Air turns a small wrist by a quarter turn. Two pistons face away from each other in one 20 mm bore, and this part joins them and drives the pinion between them.

- Datum: the bore's axis, midway between the pistons.
- Pinion: module 1, 17 teeth, 20° pressure angle. Its axis crosses the bore's at a right angle, 14.5 mm away. At one end of the travel a tooth points straight at the bore's axis.
- Travel: 13.4 mm, half to each side of the datum.
- Each piston has a blind hole, 8 mm wide and 4.5 mm deep, in its inner face. These faces are 32 mm apart.
- Nothing stops the pistons from rolling in the bore.
- Load: 250 N along the axis, at 0.8 MPa.
- Yearly need: 400.

Because the pistons can roll, a flat rack would need a key. Teeth cut as rings all round mesh at any angle, and the whole part becomes a turned one.

The pinion's pitch radius is 8.5 mm, so the pitch line lies 6 mm from the bore's axis. One module of tooth above that gives a 14 mm body. The grooves are 2.25 mm deep and leave a 9.5 mm core, where 250 N straight through is only 3.5 MPa. On the teeth the same force acts 6 mm off the axis and brings 91 N sideways. Between the pistons, whose middles are 40 mm apart, that bends the core with up to 1.8 N m, or 21.5 MPa more. The 25 MPa in all is still little for this steel.

There are nine grooves. At each end of the travel the pinion's tips reach 12.5 mm from the middle, and the last grooves cover that.

A quarter turn is 4¼ teeth, so the grooves don't lie alike about the middle: the nearest is 0.39 mm off it. Put in end for end, the part sets the wrist 5.3° out, so a turned line, 0.5 mm wide and 0.3 mm deep, marks one end. It runs round the middle of the wider end land (2.6 mm, against 1.9 mm at the other end), where the pinion doesn't reach. The marked end goes toward the end of the travel at which a pinion tooth points straight at the bore's axis.

The body is 32 mm long between its shoulders. A spigot at each end, 8.03 mm thick and 4 mm long, is pressed into its piston.

Ring teeth touch the pinion on a small spot, so I use 42CrMo4, hardened after turning.

CAD program (CadQuery, mm):

```python
"""Rack."""

from math import pi, radians, tan
import cadquery as cq

LEAD_IN = 0.5
MODULE, TEETH, PRESSURE_ANGLE, WRIST_TURN = 1, 17, 20, 90
RACK_WAIST = 14
RACK_L = 48
PISTON_L = 8
SPIGOT_D = 8
SPIGOT_L = 4
MARK_W, MARK_DEEP = 0.5, 0.3  # the line that tells the ends apart
RACK_TRAVEL, RACK_ROOT = radians(WRIST_TURN) * MODULE * TEETH / 2, RACK_WAIST - 4.5 * MODULE


def spun(profile):
    """A body of revolution about z through corners (diameter, z)."""
    return (
        cq.Workplane("XZ")
        .polyline([(d / 2, z) for d, z in profile])
        .close()
        .revolve(360, (0, 0, 0), (0, 1, 0))
    )


def rack_gaps():
    return [-RACK_TRAVEL / 2 + k * pi * MODULE for k in range(-2, 7)]


def gap_half(d):
    """Half the width of a gap between the rack's teeth, at that diameter."""
    return pi * MODULE / 4 + 0.04 + ((d - RACK_WAIST) / 2 + MODULE) * tan(radians(PRESSURE_ANGLE))


def make_rack():
    """Round, so that it meshes however it turns; a piston is pressed on each end."""
    d, shoulder = SPIGOT_D + 0.03, RACK_L / 2 - PISTON_L
    half = [
        (RACK_WAIST, shoulder),
        (d, shoulder),
        (d, shoulder + SPIGOT_L - LEAD_IN),
        (d - 2 * LEAD_IN, shoulder + SPIGOT_L),
        (0, shoulder + SPIGOT_L),
    ]
    teeth = [
        (d, z + side * gap_half(d))
        for z in rack_gaps()
        for d, side in ((RACK_WAIST, -1), (RACK_ROOT, -1), (RACK_ROOT, 1), (RACK_WAIST, 1))
    ]
    # The marked end goes toward the end of the travel at which a pinion tooth points straight at the bore's axis
    middle, floor = (rack_gaps()[-1] + gap_half(RACK_WAIST) + shoulder) / 2, RACK_WAIST - 2 * MARK_DEEP
    mark = [
        (d, middle + side * MARK_W / 2)
        for d, side in ((RACK_WAIST, -1), (floor, -1), (floor, 1), (RACK_WAIST, 1))
    ]
    return spun([(d, -z) for d, z in half[::-1]] + teeth + mark + half)


result = make_rack()
```
